This piece is struck by a robot's turning column when it overruns, and passes the blow to a rubber buffer on either side. Radii are from the swivel axis, heights from the sill on which it slides.

- Striker on the column: radius 69.5 to 86, height 13 to 28, with crowned flanks; under the worst blow it presses at radius 83.
- Buffers: 30 across, 35 long, axes at radius 106.5, height 19. The walls behind them are 85.4 apart; each buffer is to be preloaded by 0.3.
- Worst blow: 11 kN. The piece must be free to slide 17 mm each way and stay square.
- The sill has a slot centred at radius 106.5: 14.3 wide, 84 long, 12.5 deep, corner radius 4.5.
- A keeper lies at height 36.
- Keep clear of the column's foot (radius 90, above 28), reducer (radius 85, up to 5), its screw heads (radius 84, up to 11) and its turning rim (radius 67.5).
- Room ends at radius 124. Yearly need: 120.

Between the walls, two buffers squeezed by 0.3 leave 85.4 - 69.4 = 16 mm, so the body is 16 mm thick. It is 35.7 mm high, 0.3 under the keeper, and runs from radius 91.5 to 122.

Only a nose can reach the striker. It extends to radius 70 and lies at heights 12.5 to 27, which clears the screw heads by 1.5 mm and the column's foot by 1 mm.

The blow presses at radius 83, 8.5 mm from the nose's root: 11 kN x 8.5 / 619 mm³ = 151 MPa. The steel, 34CrNiMo6 quenched and tempered, bears that easily, and the striker dents it less than it would mild steel.

Buffer and blow are 23.5 mm apart, which would twist the piece. A keel 14 wide, 12 deep and 50 long runs in the slot and keeps it square; 84 - 50 leaves the 17 mm each way. It is milled in two set-ups from plate that is bought quenched and tempered, and nickel-plated. Straight after plating it is baked at about 200 °C for ten hours, since the hydrogen taken up in the bath can crack steel this strong.

The keel's neck sets the steel; in C45 it would be too weak. Only 14 x 16 mm joins the keel to the body, and the blow twists it with 11 kN x 23.5 mm = 259 N m: 259,000 / (0.216 x 16 x 14²) = 382 MPa of shear, where C45 yields at about 200. So the piece is of 34CrNiMo6, quenched and tempered to a yield of at least 800 MPa, which is 460 MPa in shear, 1.2 times what the blow asks.

The model, in CadQuery:

```python
"""Swivel stop. Slides on the cradle's sill, greased, under its keeper.
The z axis is the swivel's, and the sill lies at z = 151.
Of 34CrNiMo6, quenched and tempered to a yield of at least 800 MPa, for the keel's neck."""

import cadquery as cq

STOP_BUFFER = (106.5, 170)
CRADLE_SILL = 151
CRADLE_TOP = 187
SLIDER = (91.5, 122)
SLIDER_T = 16
SLIDER_PLAY = 0.3
NOSE_R = 70
NOSE_Z = (163.5, 178)
KEEL = (14, 50, 12)

SLIDER_TOP = CRADLE_TOP - SLIDER_PLAY

# Keeps the swivel's stop square to its buffers.
keel = (
    cq.Workplane("XY", origin=(STOP_BUFFER[0], 0, CRADLE_SILL - KEEL[2]))
    .rect(KEEL[0], KEEL[1])
    .extrude(KEEL[2])
    .edges("|Z")
    .fillet(4.5)
)

# Stepped over and under the stop's nose, which reaches in between the column's foot and the reducer's screws.
slider = (
    cq.Workplane("XZ")
    .polyline([
        (NOSE_R, NOSE_Z[0]),
        (SLIDER[0], NOSE_Z[0]),
        (SLIDER[0], CRADLE_SILL),
        (SLIDER[1], CRADLE_SILL),
        (SLIDER[1], SLIDER_TOP),
        (SLIDER[0], SLIDER_TOP),
        (SLIDER[0], NOSE_Z[1]),
        (NOSE_R, NOSE_Z[1]),
    ])
    .close()
    .extrude(SLIDER_T / 2, both=True)
)

result = slider.union(keel)
```
